An upright pivot on which the head of a glass lifter, pane and all, is swung by hand 90° to either side.

From the middle of the pivot:

- A yoke holds the pin at top and bottom, in 40 mm holes through 20 mm plates. Their inner faces are 76 away.
- Between them, a post turns on the pin in two lined bushes of 40 mm bore and 26 long, centred 62.5 away.
- A 5 mm cap closes each end, flush on the yoke, held by one M10 × 20 screw.
- Load: pane, frame and drive tip the yoke with 4.3 kN m across the pin.
- Dust and rain reach it. The bushes run dry, so the surface must not rust or wear them.
- 150 a year.

The yoke's plates are centred 86 mm from the middle, so 4.3 kN m loads each with 4,300 / 0.172 = 25 kN. Each bush is 23.5 mm further in, which bends the pin with 588 N m. On 40 mm that is 94 MPa.

Quenched and tempered 42CrMo4 carries this several times over. I choose it for the hard core under the chrome, which plain steel would let crack at the bush edges.

The pin is turned, ground and hard chromed. It is drawn 0.08 mm under 40, and the chrome takes up half of that, so it still slides in by hand.

At 192 mm it ends flush with the yoke's outer faces, and the caps hold it lengthwise. Each end has an M10 thread 20 mm deep, of which the screw uses 15. Both ends are the same, with a 1 mm lead-in, so it can go in either way round.

The model, in CadQuery:

```python
"""Turn pin, along z from its lower end at z = 0; the middle of the pivot is at z = 96."""

import cadquery as cq

THICK_PLATE = 20
PIN_PLAY = 0.08
LEAD_IN = 1
PITCH = {3: 0.5, 4: 0.7, 5: 0.8, 6: 1, 8: 1.25, 10: 1.5, 12: 1.75, 16: 2, 20: 2.5}
TAP_DRILL = {3: 2.5, 4: 3.3, 5: 4.2, 6: 5, 8: 6.8, 10: 8.5, 12: 10.2, 16: 14, 20: 17.5}
PIN_THREAD = 20
TURN_PIN = 40
YOKE_IN = 76


def half_outline(*corners):
    """Half the section of a turned piece, by diameters and heights."""
    return cq.Workplane("XZ").polyline([(d / 2, z) for d, z in corners]).close()


def tapped_end(size, depth, z, way):
    """Corners of a tapped blind hole in the end at z, from the axis outward."""
    floor = z + way * (depth + 3 * PITCH[size])
    return [(0, floor + way * 0.18 * TAP_DRILL[size]), (TAP_DRILL[size], floor), (TAP_DRILL[size], z + way * depth), (size, z + way * depth), (size, z)]


def pin(d, length, lead=LEAD_IN):
    d -= PIN_PLAY
    outline = half_outline(
        *tapped_end(10, PIN_THREAD, 0, 1),
        (d - 2 * lead, 0), (d, lead), (d, length - lead), (d - 2 * lead, length),
        *tapped_end(10, PIN_THREAD, length, -1)[::-1],
    )
    return outline.revolve(360, (0, 0), (0, 1))


result = pin(TURN_PIN, 2 * (YOKE_IN + THICK_PLATE))
```
